A wheelchair's right armrest has a flat metal spine, 12 mm thick, between two shells, and this is the outer one; places are (forward, up) in mm from the armrest's pivot, depths outboard from the shells' joint. Its edge matches the inner shell, with rounded corners near (−37, −37), (371, −28), (326, 46), (132, 47) and (−37, 36). The spine's upper edge has corners near (−30.5, 34), (92, 23), (262, 24) and (314, 41), and its outer face lies at depth 3; 3.5 mm tapping screws come through it at (85, −2), (207, 5), (304, 32) and (346, −15), the pivot's axle reaches depth 9.3, and an 8 mm bar on the spine leaves at the front between 1 and 23 up, with a 3 mm lead just above. The armrest must bear 915 N on its front, outdoors, and 54 mm of depth is free; 2,000 a year.

The shell gives the hand a smooth surface, but the spine should carry the load. I mould it in ASA, which keeps its colour outdoors, with a 2.5 mm wall and a depth of 19 mm, enough to cover the axle's end and the lead.

Inside, a shelf follows the spine's upper edge with 0.1 mm of clearance. Twelve ribs, 1.2 mm thick at their tips, join it to the top. A press above them closes the gap and goes straight into the spine, so the thin wall hardly bends. Eleven of them stand 24 mm apart and end 292 forward, but the top runs on to about 320; there, where the 915 N comes, the wall is at least 3.5 mm clear of the spine and would have to bend. So the twelfth stands at 312, where the spine's rounded front corner is highest, and the shelf runs just past it. The inner shell carries the other half of the top, and I ask its designer for a rib at 312 and a shelf as long.

Four bosses end at the spine's outer face and take the tapping screws, so the outside shows no screw heads. A notch in the front edge, 12 mm deep, lets out the bar and the lead. The plastic enters at a free-standing post inside, which keeps the gate mark out of sight. The outer face has no holes, as even a 4 mm one near the rear end would let rain in beside the pivot.

The part in CadQuery (millimetres):

```python
"""Right armrest outer. x runs forward, y up and z outboard from the shells' joint; the armrest's pivot is at (58, 312)."""

import math
import cadquery as cq

THIN = 2.5  # small mouldings
ARMREST_SPINE_Y = 232
ARMREST_SPINE_T, ARMREST_Y = 12, 241  # the shells meet at ARMREST_Y
SPINE_OUT_Y = ARMREST_SPINE_Y + ARMREST_SPINE_T
ARMREST = [(21, 275, 36), (429, 284, 7), (384, 358, 16), (190, 359, 1500), (21, 348, 35)]
ARMREST_SCREWS, TIP_SCREW = [(143, 310), (265, 317), (362, 344), (404, 297)], (390, 283.1)
SPINE_FOOT = TIP_SCREW[1] + 3.3
STEM_T = 8


def circles_of(corners, inset=0.0, least=0.6):
    """The corner circles of an anticlockwise outline (x, y, radius) whose sides are moved in by inset; hollow corners get a negative radius."""
    points, out = [cq.Vector(c[0], c[1]) for c in corners], []
    for k, corner in enumerate(corners):
        a, b = (points[k] - points[k - 1]).normalized(), (points[(k + 1) % len(points)] - points[k]).normalized()
        turn = math.copysign(1, a.cross(b).z)
        radius = turn * max(corner[2] - turn * inset, least) if len(corner) > 2 else 0
        centre = points[k] + cq.Vector(-a.y - b.y, a.x + b.x) * ((inset + radius) / (1 + a.dot(b)))
        out.append((centre.x, centre.y, radius))
    return out


def belt(circles, z=0.0):
    """The wire that runs anticlockwise round circles (x, y, radius), and behind those with a negative radius."""
    normals = [math.atan2(b[1] - a[1], b[0] - a[0]) - math.acos((a[2] - b[2]) / math.dist(a[:2], b[:2])) for a, b in zip(circles, circles[1:] + circles[:1])]
    on = lambda c, t: cq.Vector(c[0] + c[2] * math.cos(t), c[1] + c[2] * math.sin(t), z)
    edges = []
    for k, c in enumerate(circles):
        sweep = (normals[k] - normals[k - 1]) % math.tau - (math.tau if c[2] < 0 else 0)
        if c[2]:
            edges.append(cq.Edge.makeThreePointArc(on(c, normals[k - 1]), on(c, normals[k - 1] + sweep / 2), on(c, normals[k])))
        edges.append(cq.Edge.makeLine(on(c, normals[k]), on(circles[(k + 1) % len(circles)], normals[k])))
    return cq.Wire.assembleEdges(edges)


def wire(corners, inset=0.0, z=0.0):
    return belt(circles_of(corners, inset), z)


def box_corners(x0, x1, y0, y1, radius):
    return [(x0, y0, radius), (x1, y0, radius), (x1, y1, radius), (x0, y1, radius)]


def slab(corners, *levels):
    """A body through one outline at levels (z, inset)."""
    return cq.Workplane(obj=cq.Solid.makeLoft([wire(corners, inset, z) for z, inset in levels], True))


def lean(height, angle):
    return abs(height) * math.tan(math.radians(angle))


def turned(profile, at):
    """A round body from (diameter, z) pairs; it closes on the axis unless the profile ends where it began."""
    points = [(d / 2, z) for d, z in profile]
    if profile[0] == profile[-1]:
        points = points[:-1]
    else:
        points = [(0, profile[0][1])] + points + [(0, profile[-1][1])]
    return cq.Workplane("XZ").polyline(points).close().revolve(360, (0, 0, 0), (0, 1, 0)).translate((at[0], at[1], 0))


def peg(at, d, root, tip, angle):
    """A drafted boss or core pin, d across at its tip."""
    return turned([(d + 2 * lean(tip - root, angle), root), (d, tip)], at)


def screw_boss(at, d, hole, root, tip):
    """A drafted tube; taken out of a shell's room, it leaves a boss that is cored down to the wall."""
    return turned([(d + 2 * lean(tip - root, 0.6), root), (d, tip), (hole, tip), (hole - 2 * lean(tip - root, 0.55), root), (d + 2 * lean(tip - root, 0.6), root)], at)


def spans(points):
    """A quadratic spline's control points, cut into the three points of each Bezier span."""
    joints = [points[0], *((p + q) * 0.5 for p, q in zip(points[1:-2], points[2:-1])), points[-1]]
    return list(zip(joints, points[1:], joints[1:]))


def heading(line, k):
    """The mean direction of a row of points at one of them; it is shorter where the row turns."""
    i, j = max(k, 1), min(k + 1, len(line) - 1)
    return ((line[i] - line[i - 1]).normalized() + (line[j] - line[j - 1]).normalized()) * 0.5


SPAN_STEPS = 6  # sections along each span of a dome's profile


def dome(corners, profile, wall=0.0):
    """A crowned body on an outline; profile holds the control points (inset, z) from the rim to the flat top. With wall, the room inside, which runs past the rim."""
    line, way = [cq.Vector(*p) for p in profile], math.copysign(1, profile[-1][1] - profile[0][1])
    ways = [heading(line, k) * (1 / heading(line, k).Length ** 2) for k in range(len(line))]
    controls = [cq.Vector(p.x + wall * way * t.y, p.y - wall * way * t.x) for p, t in zip(line, ways)]
    if wall:
        controls[0] = controls[0] - cq.Vector(0, way)
    eased = lambda inset: [(x, y, r + inset * max(1 - (r - 1.5) / (profile[-1][0] + 3), 0)) for x, y, r in corners]
    layers = []
    for a, b, c in spans(controls):
        rings = []
        for k in range(SPAN_STEPS + 1):
            t = k / SPAN_STEPS
            p = a * (1 - t) ** 2 + b * (2 * t * (1 - t)) + c * t ** 2
            rings.append(wire(eased(p.x), p.x, p.y))
        layers.append(cq.Solid.makeLoft(rings))
    return cq.Workplane(obj=layers[0].fuse(*layers[1:], tol=1e-5))


ARMREST_OUTER = [(0, 0), (0.3, 7), (1.5, 15), (12, 18), (24, 19)]
ARMREST_RIBS, ARMREST_RIB_T = [*range(110, 351, 24), 370], 1.2  # at their tips; the last rib stands on the spine's front corner
OUTER_FEED = (215, 286.5)
FEED_D = 2.6


def armrest_ribs(root):
    """A shelf that lies on the spine, and the ribs that bring the hand's load down to it."""
    tip, taper, half = math.copysign(0.3, root), lean(root, 0.55), ARMREST_RIB_T / 2
    upright = lambda x0, x1: slab([(x0 - half, 325), (x1 + half, 325), (x1 + half, 365), (x0 - half, 365)], (tip, 0), (root, -taper))
    ribs = slab(ARMREST_SPINE, (tip, -0.1 - ARMREST_RIB_T), (root, -0.1 - ARMREST_RIB_T - taper)).intersect(upright(ARMREST_RIBS[0] - 2, ARMREST_RIBS[-1] + 2))
    for x in ARMREST_RIBS:
        ribs = ribs.union(upright(x, x))
    return ribs.cut(slab(ARMREST_SPINE, (tip, -0.1), (root, taper - 0.1)))


def stem_slot():
    return slab(box_corners(385, 425, 311, 342, 1), (-2, -0.5), (SPINE_OUT_Y + STEM_T + 1 - ARMREST_Y, 0))


ARMREST_SPINE = [(27.5, 291, 8), (TIP_SCREW[0] - 12, 289, 3), (TIP_SCREW[0] - 7, SPINE_FOOT, 3), (TIP_SCREW[0] + 7, SPINE_FOOT, 3), (413, 291, 4), (372, 353, 6), (320, 336, 60), (150, 335, 200), (27.5, 346, 31)]

room = dome(ARMREST, ARMREST_OUTER, THIN).cut(armrest_ribs(ARMREST_OUTER[-1][1])).cut(peg(OUTER_FEED, FEED_D, 20, 0, 0.6))
for at in ARMREST_SCREWS:
    room = room.cut(screw_boss(at, 7, 2.9, 25, SPINE_OUT_Y - ARMREST_Y))

result = dome(ARMREST, ARMREST_OUTER).cut(room).cut(stem_slot())
```
